- **Job:** the armrest of a garden bench; it also closes the hollow tops of the legs.
- **Datum:** x from the arm's centreline, y rearward from the bench's mid-depth, z from the ground.
- **Frame below:** its top is an arc of 1,058 mm radius about y −155, z −407. It runs from y −266 to 271 and from 32 mm inboard to 27 mm outboard. Between the legs it is open along the arm's centreline, 22 mm wide, down to the screw tubes.
- **Screws:** two 4.8 mm thread-forming screws come from below at x 0, leaning 4.5° rearward. They leave the frame's screw tubes at y −117, z 630 and y 123, z 599, and stand out 16 mm, of which the last 4 mm are a tapered point.
- **Room:** a backrest upright stands 36.7 mm inboard. From y 207 rearward it also reaches over the cap, to 7 mm from the centreline and about 2.5 mm above the cap's top.
- **Load:** 700 N downward from a hand.
- **Environment:** sun, rain, −20 to 50 °C.
- **Quantity:** 80,000 a year.

A hand needs a smooth top, and rain must not find a screw hole in it. The cap is therefore a PP injection moulding, open underneath, with both screws hidden below.

The wall is 3 mm thick. Seventeen cross ribs, 2 mm thick at the root and 9 mm deep, follow the frame's arc every 30 mm. They rest on the frame and pass a hand's load into it, so the skin hardly bends.

Two 9.6 mm bosses with 3.8 mm pilot holes meet the frame's screw tubes and give each screw 12 mm of full thread, two and a half diameters; its point takes up the other 4 mm.

The cap is about 72 mm wide, so it stays clear of the upright beside it and overhangs the frame on both sides. At the front it overhangs by 15 mm. Rain then drips outside the hollow legs. Where the upright reaches over the cap, at y 207, the cap's top is at z 599.9 and the upright begins at z 602.4, so it clears by 2.5 mm. The mould parts along the arched rim.

The model, in CadQuery:

```python
"""Arm cap, in its own frame: the origin is 585 mm above the ground at mid-depth, and z leans 4.5 degrees rearward."""

from math import radians, sqrt, tan
import cadquery as cq

WALL = 3  # moulded wall
DRAFT = 0.6
LEAN = 3.5  # legs and long walls lean inward
TILT = LEAN + 1  # leg cores, arm caps and arm screws point this far back from upright
PILOT_D = 3.8
BOSS_D = 9.6
BRIDGE_H = 28
ARM_TOP, ARM_LOW = (-155, 663, 1070), (-170, 626, 1350)
ARM_W, ARM_FRONT, ARM_REAR, ARM_EDGE, ARM_CORNER, ARM_STEP = 72, -281, 275, 4, 7, (0.8, 7.5)
ARM_AT = cq.Location((0, 0, 585)) * cq.Location((0, 0, 0), (1, 0, 0), -TILT)
ARM_RIB_H, ARM_RIB_YS, ARM_SCREW_YS, ARM_TUBE_H = 9, range(-240, 241, 30), (-120, 120), 34
ARM_SEAT = WALL + ARM_RIB_H  # the cap's ribs lie on the frame

IN_ARM = ARM_AT.inverse


def arch(arc, drop):
    """The inside of one of the arm's arcs, lowered by drop."""
    y, crown, r = arc
    place = IN_ARM * cq.Location((0, y, crown - r)) * cq.Location((0, 0, 0), (0, 1, 0), 90)
    cylinder = cq.Solid.makeCylinder(r - drop, 400, cq.Vector(0, 0, -200), cq.Vector(0, 0, 1))
    return cq.Workplane(obj=cylinder.moved(place))


def arm_point(y, arc, drop):
    """A point of one of the arm's arcs, lowered by drop, in the cap's own frame."""
    z = arc[1] - arc[2] + sqrt((arc[2] - drop) ** 2 - (y - arc[0]) ** 2)
    return (IN_ARM * cq.Location((0, y, z))).toTuple()[0]


def arm_plan(inset, z):
    """The cap's rounded outline, moved in by inset, at a height."""
    nose, tail = [arm_point(y, ARM_LOW, 0)[1] for y in (ARM_FRONT, ARM_REAR)]
    return (
        cq.Sketch()
        .rect(ARM_W - 2 * inset + 1, tail - nose - 2 * inset)
        .vertices()
        .fillet(ARM_CORNER - inset)
        .reset()
        .moved(cq.Location((0, (nose + tail) / 2, z)))
    )


def arm_block(inset, drop):
    """The cap's skirt, its set-back crown, or its inside; open at the bottom."""
    top_inset = inset + 120 * tan(radians(1))
    block = (
        cq.Workplane("XY")
        .placeSketch(arm_plan(inset, 0), arm_plan(top_inset, 120))
        .loft(ruled=True)
    )
    return (
        cq.Workplane(obj=block.val().moved(cq.Location((0, 0, -15))))
        .intersect(arch(ARM_TOP, drop))
        .faces(">Z")
        .edges()
        .chamfer(ARM_EDGE - 0.6 * inset)
    )


def arm_room():
    """Inside of the cap, with cross ribs and two screw bosses."""
    room = arm_block(WALL, WALL)
    inside = arch(ARM_TOP, ARM_SEAT)
    foot = 1 - 20 * tan(radians(DRAFT))
    for y in ARM_RIB_YS:
        _, rib_y, rib_z = arm_point(y, ARM_TOP, 1)
        rib = (
            cq.Workplane("YZ", origin=(-ARM_W, rib_y, rib_z))
            .polyline([(-1, 0), (-foot, -20), (foot, -20), (1, 0)])
            .close()
            .extrude(2 * ARM_W)
            .cut(inside)
        )
        room = room.cut(rib)
    for y in ARM_SCREW_YS:
        _, seat_y, seat_z = arm_point(y, ARM_LOW, BRIDGE_H + 1)
        tip = cq.Workplane("XY", origin=(0, seat_y, seat_z + ARM_TUBE_H))
        boss = tip.circle(BOSS_D / 2).extrude(40, taper=-DRAFT, combine=False)
        pilot = tip.circle(PILOT_D / 2).extrude(40, taper=DRAFT, combine=False)
        room = room.cut(boss).union(pilot.intersect(arch(ARM_TOP, WALL)))
    return room


result = (
    arm_block(0, 0)
    .intersect(arch(ARM_TOP, ARM_STEP[1]))
    .union(arm_block(ARM_STEP[0], 0))
    .cut(arch(ARM_LOW, 0))
    .cut(arm_room())
)
```
